A camera carriage drives itself along a curved track by a gear that reaches in between two steel races. This part is the toothed core at each end of the track. Angles are from the part's own middle, radii from the track's axis.

- Races: radius 815 to 885, 8 mm apart, above and below. The carriage's grooved wheels clasp both by their bevelled edges, pressed on by 0.02 mm, and stay out of the gap between them.
- Teeth: module 2, 20°, as on a ring of 875 teeth. The mating gear is 7 mm wide and works up to +6.7°.
- The next segment adjoins at −14.4°, and the pitch must carry on across the joint.
- M6 screws pass through at radius 835 (−8.5°, −3.7°, +1.5°), at radius 865 (−8.5°, −3.35°, +1.5°), at radius 852 (+5.5°, +7.5°), and at radius 850 for a stop post (+10.5°).
- Two 4 mm dowels, a sliding fit in both races, sit at radius 850 (−12.0°, +13.0°).
- Peak drive torque about the track's axis: 220 N m.
- Both ends of the track use the same part, turned over. Twenty a year.

At 875 mm pitch radius, 220 N m gives a tooth force of 251 N. Over the 7 mm in mesh that is about 251 / (7 × 2 × 0.47) = 38 MPa of bending, so plain C45 is enough. The segment is laser-cut from 10 mm plate and ground to 8 mm on both faces, and the router finishes the flanks. Plate as rolled is some tenths of a millimetre off, and the core's thickness sets how tightly the wheels grip the races; all segments of a track must match within 0.02 mm.

- It has 70 teeth over 28.8°. It runs on past the last mesh so that the stop post and the end screws still clamp solid metal.
- The tips lie at radius 877, 8 mm inside the races' edge, out of reach of the wheels.
- Each end is cut 0.01° short, about 0.15 mm. Segments that butted would force the pitch; two dowels at radius 850, near the ends, set it instead.
- The dowel holes are reamed 3.98 to grip a 4 mm pin. The screw holes are 6.6, so the segment can shift until its pitch is right; only then are the dowel holes reamed, together with those in the races, which are afterwards eased to 4.02 so that the pins slide in them.
- Each tooth is 0.15 mm thin, for play in the mesh.

The part in CadQuery (millimetres):

```python
"""End rack."""

import math
import cadquery as cq

RAIL_R = 850
RACK_T = 8
SCREW_ROWS = (RAIL_R - 15, RAIL_R + 15)
MODULE, BACKLASH = 2, 0.15  # off every tooth: a mesh bears 0.4 of error in its centres
RING_Z = 875
MIDDLE_TEETH = 98
SIDE_TEETH = 119
END_TEETH = 70
RACK_IN = 822
SIDE_RACK = (MIDDLE_TEETH + SIDE_TEETH) * 180 / RING_Z  # the orbit's rack lies in five segments
END_RACK = SIDE_RACK + (SIDE_TEETH + END_TEETH) * 180 / RING_Z
ORBIT_STOP = 94
ORBIT_PAIRS = (5, 15, 25, 45, 65, 75, 85)
ORBIT_DOWELS = [s * a for s in (-1, 1) for a in (1.2, 3.7, 18, 22, 67.5, 71.5, 96.5)]
PROFILE = 30
FACET, POST_OFF = 45, 10
FACET_AT = RAIL_R * math.cos(math.radians(POST_OFF)) - PROFILE  # from the axis to the posts' inner faces
POST_SIDE = RAIL_R * math.sin(math.radians(POST_OFF))
POSTS = [(f, s) for f in range(-90, 91, FACET) for s in (-1, 1) if abs(f + s * POST_OFF) < 90]  # facet and side
SPACER_L = 30
END_POST_R = FACET_AT + SPACER_L + PROFILE / 2
PRESS = 0.02  # off the diameter of a bore that grips a bearing or a dowel
DOWEL_D = 4
DOWEL_SEAT = DOWEL_D - PRESS
CLEARANCE = {3: 3.4, 4: 4.5, 5: 5.5, 6: 6.6, 8: 9}


def polar(r, angle, about=(0, 0)):
    return (about[0] + r * math.cos(math.radians(angle)), about[1] + r * math.sin(math.radians(angle)))


def turned(point, angle):
    return polar(point[1], angle + 90, polar(point[0], angle))


def heading(a, b):
    return math.degrees(math.atan2(b[1] - a[1], b[0] - a[0]))


def between(points, a0, a1):
    return [p for p in points if a0 < heading((0, 0), p) < a1]


def flank(count, angle, side):
    """Root, start, middle and tip of one involute flank, 20 degrees pressure angle."""
    r = count * MODULE / 2
    base, root, tip = r * math.cos(math.radians(20)), r - 1.25 * MODULE, r + MODULE

    def roll(radius):
        a = math.acos(min(base / radius, 1))
        return math.tan(a) - a

    half = (math.pi * MODULE / 2 - BACKLASH) / (2 * r) + roll(r)
    return [polar(q, angle + side * math.degrees(half - roll(q))) for q in (root, max(base, root + 0.1), r + 0.2, tip)]


POST_BORES = [turned((FACET_AT + PROFILE + k * PROFILE / 2, s * POST_SIDE), f) for f, s in POSTS for k in (-1, 1)]
POST_BORES += [(k * PROFILE / 2, s * END_POST_R) for s in (-1, 1) for k in (-1, 1)]
ORBIT_TIES = [polar(r, s * a) for s in (-1, 1) for a in ORBIT_PAIRS for r in SCREW_ROWS]


def on_rail(*angles):
    return [polar(RAIL_R, a) for a in angles]


def rack(count, middle, screws, dowels):
    """The core between the races, with the teeth set back from their edge; it lies about the angle `middle` of its track"""
    half, root = count * 180 / RING_Z, (RING_Z / 2 - 1.25) * MODULE
    teeth = [p for k in range(count) for side in (-1, 1) for p in flank(RING_Z, (k + 0.5) * 360 / RING_Z - half, side)[::-3 * side]]
    end = half - 0.01  # the dowels keep the pitch across a joint, not the ends
    core = (
        cq.Workplane("XY")
        .polyline([polar(RACK_IN, -end), polar(root, -end), *teeth, polar(root, end), polar(RACK_IN, end)])
        .threePointArc(polar(RACK_IN, 0), polar(RACK_IN, -end))
        .close()
        .extrude(RACK_T)
    )
    for points, d in ((screws, CLEARANCE[6]), (on_rail(*dowels), DOWEL_SEAT)):
        bores = between([turned(p, -middle) for p in points], -half, half)
        core = core.cut(cq.Workplane("XY").pushPoints(bores).circle(d / 2).extrude(RACK_T))
    return core


count = END_TEETH
middle = END_RACK

result = rack(count, middle, ORBIT_TIES + POST_BORES + on_rail(ORBIT_STOP), ORBIT_DOWELS)
```
